- Job: hold the electrical socket that a drone's removable tail cowl plugs into as it slides on, and stiffen the deck there.
- Datum: fuselage centreline, heights above the belly datum, at the frame's mid-plane.
- Shell, 1.2 mm thick: flat sides 141.6 mm apart inside; inner crown at 215.9, with rounded corners that start at 171. The deck falls about 0.09 mm per mm toward the tail.
- Socket: body 28 wide, 15 high, 16 long. Its mouth is 5 mm aft of the mid-plane, centred at height 188. Its axis rises 4.8° toward the nose.
- A circuit board further forward, 120 wide with its top edge at height 154, must come out aft past this part.
- Load: the push and pull of the plug.
- Interior ventilated with outside air and drained, not sealed, so damp gets in. 40 a year.

The board has to come out underneath, so this is an arch and not a full bulkhead. It starts at height 172, 18 mm above the board, and is about 44 mm tall under the crown.

I laser-cut it from 4 mm plywood and bond it to the shell. The outline stands 0.3 mm off the shell at mid-thickness. The deck falls about 0.18 mm over the rear half of the thickness, so a square-cut edge still leaves room for glue. Against the damp, the faces and free edges get a coat of water-based varnish; the glue seals the rest.

The socket's opening is 28.3 wide. Its height is 15.6: the body, 0.3 of play, and another 0.33 because a tilted body passes a straight cut through 4 mm of wood. The opening's centre is raised 0.4 to follow the axis.

About 19 mm of wood remains above the socket and 8.6 below. A 36 x 18 slot lies on each side, with nearly 10 mm between slot and socket.

The model, in CadQuery:

```python
"""Cowl frame. An arch under the deck, with the socket that the cowl plugs into."""

import cadquery as cq

PRINT_FIT = 0.3  # the socket's play in its opening
FRAME_PLY = 4
CONNECTOR = (28, 15)
NOSE_X, COWL_X, HULL_HALF, HULL_WALL = 235, -400, 72, 1.2
NOSE_SEAM, COWL_SEAM = (NOSE_X, HULL_HALF, 4, 217, 34, 46, 0.74), (COWL_X, HULL_HALF, 45, 215, 34, 46, 0.74)
HULL = [NOSE_SEAM, (100, HULL_HALF, 9, 222, 34, 46, 0.74), (-110, HULL_HALF, 18, 227, 34, 46, 0.74), (-270, HULL_HALF, 25, 224, 34, 46, 0.74),
        (-340, HULL_HALF, 33, 220, 34, 46, 0.74), COWL_SEAM]
COWL_FRAME_X, COWL_FRAME_FROM, COWL_CONNECTOR_X, COWL_CONNECTOR_Z = -376, 172, -381, 188


def connector_room():
    return CONNECTOR[0] + PRINT_FIT, CONNECTOR[1] + PRINT_FIT


def row_at(rows, x):
    """The section at x, on curves that pass through the rows and never overshoot them."""
    rates = [[(v - u) / (b[0] - a[0]) for u, v in zip(a, b)] for a, b in zip(rows, rows[1:])]
    slopes = [rates[0], *([2 * p * q / (p + q) if p * q > 0 else 0 for p, q in zip(a, b)] for a, b in zip(rates, rates[1:])), rates[-1]]
    k = min(range(len(rates)), key=lambda k: (x - rows[k][0]) * (x - rows[k + 1][0]))
    step = rows[k + 1][0] - rows[k][0]
    t = (x - rows[k][0]) / step
    return [(1 + 2 * t) * (1 - t) ** 2 * a + t * (1 - t) ** 2 * step * p + t * t * (3 - 2 * t) * b + t * t * (t - 1) * step * q
            for a, b, p, q in zip(rows[k], rows[k + 1], slopes[k], slopes[k + 1])]


FRAME_INSET = HULL_WALL + 0.2


def frame_blank(x, inset=FRAME_INSET):
    """The bulkhead's upper arch, closed straight across where the hull's sides begin."""
    _, half, _, deck, _, high, full = row_at(HULL, x)
    spring = deck - high
    corner = cq.Edge.makeBezier([
        cq.Vector(half, spring, 0),
        cq.Vector(half, spring + high * full, 0),
        cq.Vector(half * full, deck, 0),
        cq.Vector(0, deck, 0),
    ])
    points = []
    for k in range(9):
        p, t = corner.positionAt(k / 8), corner.tangentAt(k / 8)
        points.append((p.x - t.y * inset, p.y + t.x * inset))
    points += [(-y, z) for y, z in points[-2::-1]]
    pull = corner.Length() / 8
    return (
        cq.Workplane("YZ")
        .spline(points, tangents=[(0, pull), (0, -pull)], parameters=list(range(17)), scale=False)
        .close()
        .extrude(FRAME_PLY / 2, both=True)
    )


tilt = (HULL[-2][3] - COWL_SEAM[3]) / (HULL[-2][0] - COWL_X)  # the cowl's lip slides in along the deck
above = cq.Workplane("XY", origin=(0, 0, COWL_FRAME_FROM)).box(
    2 * FRAME_PLY, 3 * HULL_HALF, HULL_HALF, centered=(True, True, False)
)
openings = (
    cq.Workplane("YZ")
    .moveTo(0, COWL_CONNECTOR_Z + tilt * (COWL_FRAME_X - COWL_CONNECTOR_X))
    .rect(connector_room()[0], connector_room()[1] + tilt * FRAME_PLY)
    .pushPoints([(42, COWL_CONNECTOR_Z), (-42, COWL_CONNECTOR_Z)])
    .slot2D(36, 18)
    .extrude(FRAME_PLY, both=True)
)

result = frame_blank(COWL_FRAME_X, FRAME_INSET + 0.1).intersect(above).cut(openings)
```
